The fixed housing of a 100 A panel socket; plug and cover lock onto it. Datum: mouth plane and axis, mm; angles anticlockwise from 3 o'clock.
- Plug shroud: 81.5 across, 71 deep; key 6 x 3 at 270°.
- Two bayonet lugs: inner radius 51, 23° wide; enter at 60° and 240°, turn 120° clockwise on an 8.5 lead, end 6 behind.
- Contact insert: 71 across, collar seated 89 behind; tapping screws at radius 40 (0°, 144°, 216°); key 2.5 wide at 60°.
- Flange: 109 recess from 76 behind, then 106.6 bore; 102 x 3 O-ring; six screws at radius 47.5 from 30°.
- Cover: 8 mm pin, 57 up, 27 behind; arm 34 wide at the mouth, 24.4 at the pin; at 110° its heel presses 1.2 kN, 3.5 in front, 10 below; spring leg 5.5 in front, 7.2 right.
- Cable: 150 N down, 150 in front.
- Outdoors; 10,000 yearly.

The shroud and the core that forms its space set the bore: 83.7 mm at the mouth, drafted to 82.3 at 76 mm deep. Outside, the barrel is 90 mm across, which leaves a wall of 3.3 to 3.9 mm. Two ramps reach 107 mm across, so the lugs overlap them by 2.5 mm. That rim would be a thick lump, so rows of 2 mm pockets core it from the front. Ramps, neck and hinge cheeks need four side splits in the mould.

The cheeks are about 4.2 mm thick at the pin. At 1.2 kN their seats see 1,200 / (2 × 4.2 × 8) = 18 MPa. Between them a 3.8 mm rib with a gusset stops the heel, and a notch in it seats the cover's spring leg.

At the rear a 102 mm spigot carries the O-ring. It is hollowed round 7 mm screw bosses. Unfilled PA6 V0 takes the thread-forming screws and the pressed pin without cracking.

The model, in CadQuery:

```python
"""Barrel."""

from math import asin, cos, degrees, radians, sin, tan
import cadquery as cq

DRAFT, FLOAT = 0.55, 0.3
BORE_R = 41.85
BORE_END_R = 41.15
INSERT_R = 34.75
KEYWAY_R, KEYWAY_Y, RIDGE_R = 5, -42.5, 7.5
BARREL_R, COLLAR_R, COLLAR_LENGTH = 45, 49, 11
SEAM_R, FOOT_Z = 54.5, -76
FOOT_R, FOOT_THICK = SEAM_R - 0.3, 4
RAMP_R, RAMP_START, RAMP_ARC, RAMP_THIN, RAMP_LEAD = 53.5, 42.5, 146, 3.6, 8.5
RAMP_TOP_X, RAMP_BOTTOM_X = -18.5, -10.5
POCKET_WIDTH, INNER_ROW_R, OUTER_ROW_R = 2, 45, 50
RIGHT_POCKETS = [(-78 + 24 * k, 21) for k in range(5)]  # start and arc
LEFT_POCKETS = [(114, 12)] + [(129 + 19 * k, 15) for k in range(7)]
TOP_POCKETS = [(start + 11 * k, 8) for start in (45, 80) for k in range(3)]
KEYWAY_POCKET = (-99, 18.5)
STEP_R, STEP_ARC, STEP_DEPTH = 43.5, 67, 0.2
OVAL_LENGTH, OVAL_WIDTH, OVAL_Z = 52, 9, -67
SEAT_Z = -89
O_RING_BORE = 102
GLAND_DEPTH = 2.3
SPIGOT_R, GLAND_Z = O_RING_BORE / 2, FOOT_Z - FOOT_THICK
GLAND_R, FOOT_RIM_Z = SPIGOT_R + GLAND_DEPTH, FOOT_Z - FOOT_THICK / 2
BARREL_SCREW_R, CARRIER_SCREW_R, CARRIER_SCREWS_AT = 47.5, 40, (0, 144, 216)  # uneven, to key the insert
KEY_AT = 60
KEY_WIDTH = 2.5
KEY_HEIGHT = 5
BOSS_D = 7
SCREW_PILOT = 2.8
SCREW_DEPTH = 11
EDGE = 0.4
LID_OPEN = 94
HINGE_Y, HINGE_Z, CHEEK_R, CHEEK_INSIDE, CHEEK_OUTSIDE = 57, -27, 7.5, 12.5, 17
PIN_D = 8
HEEL_HALF = 3.5
STOP_THICK = 3.8
ARM_Y = 49.6
SPRING_WIRE = 1.2
SPRING_R = 5.5
SPRING_PITCH = 1.3
SPRING_TURNS = 11
BARREL_LEG = 11
LEG_SLOPE = 25
LUG_R = 51
SPRING_WRAP = 360 * SPRING_TURNS + LID_OPEN + LEG_SLOPE - 90
SPRING_LENGTH = SPRING_PITCH * SPRING_WRAP / 360


def polar(radius, angle):
    return radius * cos(radians(angle)), radius * sin(radians(angle))


BARREL_SCREWS = [polar(BARREL_SCREW_R, 30 + 60 * k) for k in range(6)]
CARRIER_SCREWS = [polar(CARRIER_SCREW_R, angle) for angle in CARRIER_SCREWS_AT]


def lean(length, angle=DRAFT):
    return abs(length) * tan(radians(angle))


def profile(*points):
    """A half section of (radius, level) corners."""
    return cq.Workplane("XZ").polyline(points).close()


def turned(*points, start=0, arc=360):
    return profile(*points).revolve(arc, (0, 0, 0), (0, 1, 0)).rotate((0, 0, 0), (0, 0, 1), start)


def ramp_back(angle):
    return -RAMP_THIN - RAMP_LEAD * ((RAMP_START - angle) % 180) / 360


def helical(*points, start, arc, z):
    """A section swept along the bayonet's lead."""
    helix = cq.Wire.makeHelix(RAMP_LEAD, RAMP_LEAD * arc / 360, RAMP_R)
    body = profile(*points).sweep(cq.Workplane(obj=helix), isFrenet=True)
    return body.rotate((0, 0, 0), (0, 0, 1), start).translate((0, 0, z))


def pocket(radius, start, arc, depth, width=POCKET_WIDTH):
    """An arc-shaped pocket whose four walls draw in by one degree."""
    middle = start + arc / 2
    room = cq.Workplane("XY")
    for offset, inset in ((0, 0), (-depth, lean(depth, 1))):
        inner, outer = radius - width / 2 + inset, radius + width / 2 - inset
        inner_half = arc / 2 - degrees(asin(inset / inner))
        outer_half = arc / 2 - degrees(asin(inset / outer))
        room = (
            room.workplane(offset=offset)
            .moveTo(*polar(outer, middle - outer_half))
            .threePointArc(polar(outer, middle), polar(outer, middle + outer_half))
            .lineTo(*polar(inner, middle + inner_half))
            .threePointArc(polar(inner, middle), polar(inner, middle - inner_half))
            .close()
        )
    return room.loft(ruled=True)


def screw_cones(bottom_r, top_r, height):
    """A cone standing on the seat at every screw."""
    cone = cq.Solid.makeCone(bottom_r, top_r, height)
    return (
        cq.Workplane("XY", origin=(0, 0, SEAT_Z))
        .pushPoints(BARREL_SCREWS + CARRIER_SCREWS)
        .eachpoint(lambda loc: cone.moved(loc), True)
    )


def ramps():
    """Two bayonet ramps, cored from the front; the left one is cut short at the top for the lid's arm."""
    start = RAMP_START - RAMP_ARC
    ramp = turned((COLLAR_R - 1, 0), (RAMP_R - EDGE, 0), (RAMP_R, -EDGE), (RAMP_R, -8), (COLLAR_R - 1, -8),
                  start=start, arc=RAMP_ARC)
    ramp = ramp.cut(helical((LUG_R - 4, -0.2), (LUG_R + 4, 0.2), (LUG_R + 4, -6), (LUG_R - 4, -6),
                            start=start - 1, arc=RAMP_ARC + 2, z=ramp_back(start - 1)))
    lead_in = (
        cq.Workplane("XY")
        .box(8, 12, 3, centered=(True, True, False))
        .translate((0, 0, -3))
        .rotate((0, 0, 0), (1, 0, 0), 20)
        .translate((LUG_R, 0, 1.2 - RAMP_THIN))
        .rotate((0, 0, 0), (0, 0, 1), RAMP_START)
    )
    ramp = ramp.cut(lead_in)
    return (
        ramp.union(ramp.rotate((0, 0, 0), (0, 0, 1), 180))
        .cut(cq.Workplane("XY").box(-2 * RAMP_TOP_X, 24, 24).translate((0, RAMP_R, 0)))
        .cut(cq.Workplane("XY").box(5, 24, 24).translate((RAMP_BOTTOM_X - 2.5, -RAMP_R, 0)))
    )


def bracket():
    """Two hinge cheeks, and between them the rib that stops the lid's heel and seats the spring's leg."""
    front, base = HINGE_Z + CHEEK_R, 40
    apex = HINGE_Y + CHEEK_R / tan(radians(22.5))
    cheeks = (
        cq.Workplane("YZ", origin=(-CHEEK_OUTSIDE - 1, 0, 0))
        .polyline([(base, front - apex + base), (apex, front), (base, front + lean(apex - base))])
        .close()
        .extrude(2 * (CHEEK_OUTSIDE + 1))
        .edges(">Y")
        .fillet(CHEEK_R)
    )
    outside = (
        cq.Workplane("ZX", origin=(0, base, HINGE_Z))
        .rect(70, 2 * CHEEK_OUTSIDE)
        .extrude(apex - base, taper=DRAFT)
    )
    spread = 2 * lean(apex - base)
    inside = (
        cq.Workplane("ZX", origin=(0, base, HINGE_Z))
        .rect(70, 2 * CHEEK_INSIDE)
        .workplane(offset=apex - base)
        .rect(70 + spread, 2 * CHEEK_INSIDE + spread)
        .loft(ruled=True)
    )
    rib = (
        cq.Workplane("ZX", origin=(0, base, HINGE_Z + HEEL_HALF - 0.05 + STOP_THICK / 2))
        .rect(STOP_THICK, CHEEK_INSIDE + CHEEK_OUTSIDE)
        .extrude(ARM_Y - 0.4 - base, taper=DRAFT)
    )
    # a gusset braces the middle of the rib, behind the collar
    gusset = (
        cq.Workplane("YZ", origin=(-STOP_THICK / 2, 0, 0))
        .polyline([(base, front - 1), (COLLAR_R, front - 1), (base, front + 14)])
        .close()
        .extrude(STOP_THICK)
    )
    leg_width, leg_spread = SPRING_WIRE + 2 * FLOAT, 2 * lean(STOP_THICK)
    leg_seat = (
        cq.Workplane("ZX", origin=(SPRING_LENGTH / 2, HINGE_Y - BARREL_LEG - 0.5,
                                   HINGE_Z + SPRING_R + SPRING_WIRE / 2 - STOP_THICK / 2))
        .rect(STOP_THICK, leg_width)
        .workplane(offset=STOP_THICK)
        .rect(STOP_THICK + leg_spread, leg_width + leg_spread)
        .loft(ruled=True)
    )
    pin = (
        cq.Workplane("YZ", origin=(-CHEEK_OUTSIDE, HINGE_Y, HINGE_Z))
        .circle(PIN_D / 2)
        .extrude(2 * CHEEK_OUTSIDE)
    )
    return cheeks.intersect(outside).cut(inside).union(rib).union(gusset).cut(leg_seat).cut(pin)


guide_r = INSERT_R + lean(FOOT_Z) + FLOAT

# between the spigot and the ring that guides the insert, round the screw bosses
key = (
    cq.Workplane("XY", origin=(INSERT_R + 2, 0, SEAT_Z))
    .rect(6, KEY_WIDTH + 2 * FLOAT)
    .extrude(KEY_HEIGHT + 1, taper=1)
    .rotate((0, 0, 0), (0, 0, 1), KEY_AT)
)
hollow = (
    turned((guide_r + 2.6, GLAND_Z), (SPIGOT_R - 2.6, GLAND_Z), (SPIGOT_R - 2.4, SEAT_Z), (guide_r + 2.4, SEAT_Z))
    .cut(screw_cones(BOSS_D / 2, BOSS_D / 2 + 0.1, GLAND_Z - SEAT_Z))
    .union(key)
)

# shallow oval near the foot
field = (
    cq.Workplane("YZ")
    .center(0, OVAL_Z)
    .slot2D(OVAL_LENGTH, OVAL_WIDTH)
    .extrude(-FOOT_R)
    .cut(cq.Workplane("XY").circle(BARREL_R - 0.2).extrude(FOOT_Z))
)

barrel = (
    turned((0, 0), (COLLAR_R, 0), (COLLAR_R, -COLLAR_LENGTH), (BARREL_R, -COLLAR_LENGTH - 0.5), (BARREL_R, FOOT_Z + 0.3),
           (FOOT_R, FOOT_Z), (FOOT_R, FOOT_RIM_Z), (GLAND_R - FLOAT, GLAND_Z), (SPIGOT_R, GLAND_Z), (SPIGOT_R - 0.1, SEAT_Z), (0, SEAT_Z))
    .edges(cq.selectors.BoxSelector((-1, -1, FOOT_Z + 0.2), (1, 1, FOOT_Z + 0.4)))
    .fillet(1.5)
    .union(ramps())
    .union(bracket())
    .cut(field)
    .cut(hollow)
    .cut(turned((STEP_R, 0), (COLLAR_R + 1, 0), (COLLAR_R + 1, -STEP_DEPTH), (STEP_R, -STEP_DEPTH),
                start=RAMP_START, arc=STEP_ARC))
)
for start, arc in [KEYWAY_POCKET, *RIGHT_POCKETS, *LEFT_POCKETS[:6]]:
    barrel = barrel.cut(pocket(OUTER_ROW_R, start, arc, -ramp_back(start + arc) - 1.8))

# the keyway's ridge runs on under the barrel
barrel = barrel.union(cq.Workplane("XY", origin=(0, KEYWAY_Y, 0)).circle(RIDGE_R).extrude(FOOT_Z - 1))
for start, arc in RIGHT_POCKETS + TOP_POCKETS + LEFT_POCKETS:
    barrel = barrel.cut(pocket(INNER_ROW_R, start, arc, COLLAR_LENGTH - 2.5))

barrel = (
    barrel
    .cut(turned((0, 0), (BORE_R, 0), (BORE_END_R, FOOT_Z), (guide_r, FOOT_Z),
                (guide_r + lean(SEAT_Z - FOOT_Z), SEAT_Z), (0, SEAT_Z)))
    .cut(cq.Workplane(obj=cq.Solid.makeCone(KEYWAY_R - lean(FOOT_Z), KEYWAY_R, -FOOT_Z, cq.Vector(0, KEYWAY_Y, FOOT_Z))))
    .cut(screw_cones(SCREW_PILOT / 2, SCREW_PILOT / 2 - lean(SCREW_DEPTH), SCREW_DEPTH))
)

result = barrel
```
